Close the front of an oil-filled gearbox, and carry the front bearings of its three shafts; it must come off while these stay on their shafts. From the case's joint face forward, and sideways and up from the lowest shaft, the case's rim is 31 mm broad (27.5 mm at the top, where a 69 mm bore about the highest shaft cuts into it), 396 mm wide and runs from −124 to 332 mm, with M10 threads right through its 20 mm into the gear room at (0, 316), (0, −108), (±158, 256), (±182, 104) and (±158, −48), and 8 mm dowels standing 12 mm out at (182, 160) and (−182, 48); outer rings of 85, 62 and 47 mm start 5 mm ahead, 0, 140 and 270 mm up, under caps that seat 33 mm ahead with six M8 on 118 mm, six M6 on 84 mm and four M6 on 63 mm. The lowest cap pulls forward with up to 30 kN; 20 covers are needed a year.

Removal over the bearings decides the bores: all three run straight through without a shoulder, and the caps hold the outer rings endways.

It is an iron casting from a foam pattern, 33 mm thick at the rim and the bearing bosses. Between them it is dished to 14 mm, with a rib joining the bosses. The bosses keep the full thickness, because the outer rings start only 5 mm ahead of the joint.

The 30 kN acts near the bottom of the screw pattern, so the lowest screw is loaded most. The cover therefore sits iron on iron. A gasket could settle, which would slacken the screws and alter the bearings' end play. The oil is held at the joint by an O-ring in a groove 2.4 mm deep, inside the screws. The ring cannot stop oil that creeps along the screws, as their threads open into the gear room and the lowest three lie below the oil level. All eight screws therefore go in with thread sealant.

One dowel has a round hole. The other has a slot 9 × 8 mm that points at the first, which allows for small errors in their spacing. Two M8 threads take jacking screws that push the cover off the dowels.

The part in CadQuery (millimetres):

```python
"""Gear cover. Bored straight through, so that it slides off over the bearings; the caps locate their outer rings."""

import math
import cadquery as cq

SIDES = (-1, 1)
RING_GROOVE_W = 4
SQUEEZED = 0.8
LID_T = 33
CASE_WALL = 10
CASE_RIM = 31
LID_WALL = 14
CASE_W, CASE_TOP, CASE_BOTTOM, CASE_CROWN = 396, 332, -124, 135
LAY_V = 140
MOTOR_V = 270
LID_SCREWS, LID_COUNTERBORE = [(0, 316), (0, -108)] + [(side * u, v) for side in SIDES for u, v in ((158, 256), (182, 104), (158, -48))], (17, 11)
LID_RING, LID_RING_INSET = (400, 3), 25  # an O-ring inside the screws holds the oil
LID_DOWELS, LID_DOWEL_D, LID_DOWEL_DEPTH = [(182, 160), (-182, 48)], 8, 13
LID_SLOT = (LID_DOWEL_D + 1, LID_DOWEL_D)  # in the cover, for the second dowel; it points at the first
LID_JACKS, JACK_RELIEF = [(182, 185), (-182, 23)], 13  # flush screws that lift the cover off its dowels
BALL = {"6008": (40, 68, 15), "6204": (20, 47, 14), "6205": (25, 52, 15), "6206": (30, 62, 16)}  # sealed on the gears' side and greased, as they run above the oil
TAPER = (45, 85, 20.75)
PINION_CAP_D = 82
LAY_CAP_D = 104
THRUST_CAP_D = 146
# Circle diameter, count, start angle
PINION_CAP_SCREWS, LAY_CAP_SCREWS, THRUST_CAP_SCREWS, CAP_SCREW_DEPTH = (63, 4, 45), (84, 6, 0), (118, 6, 30), 17
LID_SEATS = [(0, TAPER[1], 8, THRUST_CAP_SCREWS, THRUST_CAP_D), (LAY_V, BALL["6206"][1], 6, LAY_CAP_SCREWS, LAY_CAP_D), (MOTOR_V, BALL["6204"][1], 6, PINION_CAP_SCREWS, PINION_CAP_D)]
METRIC = {4: (0.7, 4.5, 7, 2.8, 3.2, 7), 5: (0.8, 5.5, 8, 3.5, 4.7, 8.5), 6: (1, 6.6, 10, 4, 5.2, 10), 8: (1.25, 9, 13, 5.3, 6.8, 13), 10: (1.5, 11, 16, 6.4, 8.4, 16),
          12: (1.75, 13.5, 18, 7.5, 10.8, 18), 16: (2, 17.5, 24, 10, 14.8, 24), 20: (2.5, 22, 30, 12.5, 18, 30), 24: (3, 26, 36, 15, 21.5, 36)}
CHAMFER = 1
LID_SLOT_ANGLE = math.degrees(math.atan2(LID_DOWELS[0][1] - LID_DOWELS[1][1], LID_DOWELS[0][0] - LID_DOWELS[1][0]))


def case_outline(inset):
    low, high = CASE_BOTTOM + CASE_CROWN, CASE_TOP - CASE_CROWN
    a, b = CASE_W / 2 - inset, CASE_CROWN - inset
    return (
        cq.Workplane("XY")
        .moveTo(a, high)
        .ellipseArc(a, b, 0, 180)
        .lineTo(-a, low)
        .ellipseArc(a, b, 180, 360)
        .close()
    )


def lid_ring_groove():
    depth = SQUEEZED * LID_RING[1]
    outer = case_outline(LID_RING_INSET).offset2D(RING_GROOVE_W / 2).extrude(depth)
    inner = case_outline(LID_RING_INSET).offset2D(-RING_GROOVE_W / 2).extrude(depth)
    return outer.cut(inner)


def gear_cover_casting():
    cover = case_outline(0).extrude(LID_T).edges(">Z").fillet(8)
    # Dished inside, with a boss for each bearing
    cover = cover.cut(case_outline(CASE_RIM).extrude(LID_T - LID_WALL))
    for v, *_, across in LID_SEATS:
        cover = cover.union(cq.Workplane("XY", origin=(0, v, 0)).circle(across / 2).extrude(LID_T - LID_WALL))
    rib = cq.Workplane("XY", origin=(0, 0, 4)).box(CASE_WALL, MOTOR_V, LID_T - LID_WALL - 4, centered=(True, False, False))
    return cover.union(rib)


inside = cq.Workplane("XY")
outside = cq.Workplane("XY", origin=(0, 0, LID_T))

cover = gear_cover_casting()
for v, seat, m, (across, count, start), _ in LID_SEATS:
    cover = cover.cut(
        cq.Workplane("XZ", origin=(0, v, 0))
        .polyline([(0, 0), (seat / 2 + CHAMFER, 0), (seat / 2, CHAMFER), (seat / 2, LID_T), (0, LID_T)])
        .close()
        .revolve(360, (0, 0), (0, 1))
    )
    # Threads from the outside; the drill runs three pitches further
    pitch = METRIC[m][0]
    for d, depth in ((m, CAP_SCREW_DEPTH), (m - pitch, CAP_SCREW_DEPTH + 3 * pitch)):
        cover = cover.cut(
            cq.Workplane("XY", origin=(0, v, LID_T))
            .polarArray(across / 2, start, 360, count)
            .circle(d / 2)
            .extrude(-depth)
        )

cover = cover.cut(lid_ring_groove())
cover = (
    cover.copyWorkplane(outside)
    .pushPoints(LID_SCREWS)
    .cboreHole(METRIC[10][1], *LID_COUNTERBORE)
    .copyWorkplane(inside)
    .pushPoints(LID_DOWELS[:1])
    .circle(LID_DOWEL_D / 2)
    .cutBlind(LID_DOWEL_DEPTH)
    .copyWorkplane(inside)
    .pushPoints(LID_DOWELS[1:])
    .slot2D(*LID_SLOT, LID_SLOT_ANGLE)
    .cutBlind(LID_DOWEL_DEPTH)
    .copyWorkplane(inside)
    .pushPoints(LID_JACKS)
    .circle(8 / 2)
    .cutBlind(LID_T)
    .copyWorkplane(inside)
    .pushPoints(LID_JACKS)
    .circle(METRIC[8][1] / 2)
    .cutBlind(JACK_RELIEF)
)

result = cover
```
